- Needed: 40 a year, two per camera cart, one for each driven wheel.
- Purpose: hold the wheel's bearing hub outboard of the frame, with a belt drive in the space between.
- Datum: axle centre, y forward, z up.
- Frame side: three 12 mm bars with M5 threads end at (−60, 33), (−60, −11) and (57, 9).
- Hub: spigot 33.95 mm across and 3 mm long, entering from outside; four M4 screws on a 23 mm radius at 45°.
- Belt guard on the inner face: fixed by 2.9 mm screws at (64, −6) and (62, 27).
- The tyre's inner face runs 5 mm outside the hub's seating face.
- Load: 450 N upward at the tyre's centre, 42 mm outside the hub's seating face. Drive torque to 12 N m.
- Dry indoor floors.

The wheel load sits outboard, so it twists the plate as well as lifting it. With 8 mm thickness the load is 46 mm from the plate's middle: 450 × 0.046 = 21 N m. The two rear bars are 44 mm apart in height and could take this alone as a push and pull of about 470 N, which M5 screws carry easily.

I cut the plate by laser from 8 mm 6061-T6. The M4 hub screws then thread into the plate itself, without nuts in the belt's space. The outline is wrapped round the hub and the five outer holes, with 33 mm of radius about the axle, so the threads keep 8 mm of edge.

The hub bore is finished to 34.2 mm and centres the hub on the plate to within 0.13 mm. The bar holes are 5.5 mm clearance, so the plate can shift another 0.25 mm on its bars. The motor slides on the frame to tension the belt, and takes this up. The plate is flat and has no countersinks, so one piece serves left and right when turned over.

CAD program (build123d, mm):

```python
"""Outrigger plate. y and z are the cart's own, with the axle centre at y = -262, z = 83; x = 0 is the middle of the plate's thickness."""

import math
from build123d import *

RIGHT = (1, 0, 0)
CLEAR = {2: 2.4, 2.5: 2.9, 3: 3.4, 4: 4.5, 5: 5.5, 6: 6.6, 8: 9.0}


def polar(r, angle, z=0.0):
    return r * math.cos(math.radians(angle)), r * math.sin(math.radians(angle)), z


def circle_of(r, count, first=0.0, z=0.0):
    return [polar(r, first + 360 * k / count, z) for k in range(count)]


REAR_Y = -262
AXLE_Z = 83
SPIGOT_D = 34
HUB_BOLT_R = 23
PLATE = 8
BARS = [(-322, 116), (-322, 72), (-205, 92)]
GUARD_SCREWS = [(-198, 77), (-200, 110)]


def hull(circles):
    """The face round circles (x, y, radius), given anticlockwise."""
    runs = []
    for (x0, y0, r0), (x1, y1, r1) in zip(circles, circles[1:] + circles[:1]):
        turn = math.degrees(math.atan2(y1 - y0, x1 - x0) - math.acos((r0 - r1) / math.hypot(x1 - x0, y1 - y0)))
        runs.append((Vector(x0, y0) + Vector(polar(r0, turn)), Vector(x1, y1) + Vector(polar(r1, turn))))
    return Face(Wire([e for (a, b), (c, _) in zip(runs, runs[1:] + runs[:1]) for e in (Edge.make_line(a, b), Edge.make_tangent_arc(b, b - a, c))]))


def toward(way, points):
    """Places at the points, with their z along way."""
    return [Plane(Vector(p), x_dir=(0, 1, 0) if abs(way[0]) > 0.999 else None, z_dir=way).location for p in points]


def rod(way, points, d, length, mode=Mode.ADD):
    with Locations(*toward(way, points)):
        Cylinder(d / 2, length, align=(Align.CENTER, Align.CENTER, Align.MIN), mode=mode)


def drill(way, mouths, d, depth):
    """Holes from mouths on a face that looks along way."""
    rod(tuple(-v for v in way), mouths, d, depth, Mode.SUBTRACT)


HUB_BOLTS = circle_of(HUB_BOLT_R, 4, 45)

with BuildPart() as plate:
    extrude(Plane.YZ * hull([(*BARS[0], 10), (*BARS[1], 10), (REAR_Y, AXLE_Z, 33), *[(*at, 9) for at in GUARD_SCREWS], (REAR_Y, AXLE_Z + 12, 36)]), PLATE / 2, both=True)
    face = PLATE / 2
    drill(RIGHT, [(face, REAR_Y, AXLE_Z)], SPIGOT_D + 0.2, PLATE)
    drill(RIGHT, [(face, REAR_Y + y, AXLE_Z + z) for y, z, _ in HUB_BOLTS], 4, PLATE)
    drill(RIGHT, [(face, y, z) for y, z in BARS], CLEAR[5], PLATE)
    drill(RIGHT, [(face, y, z) for y, z in GUARD_SCREWS], 3.2, PLATE)

result = plate.part
```
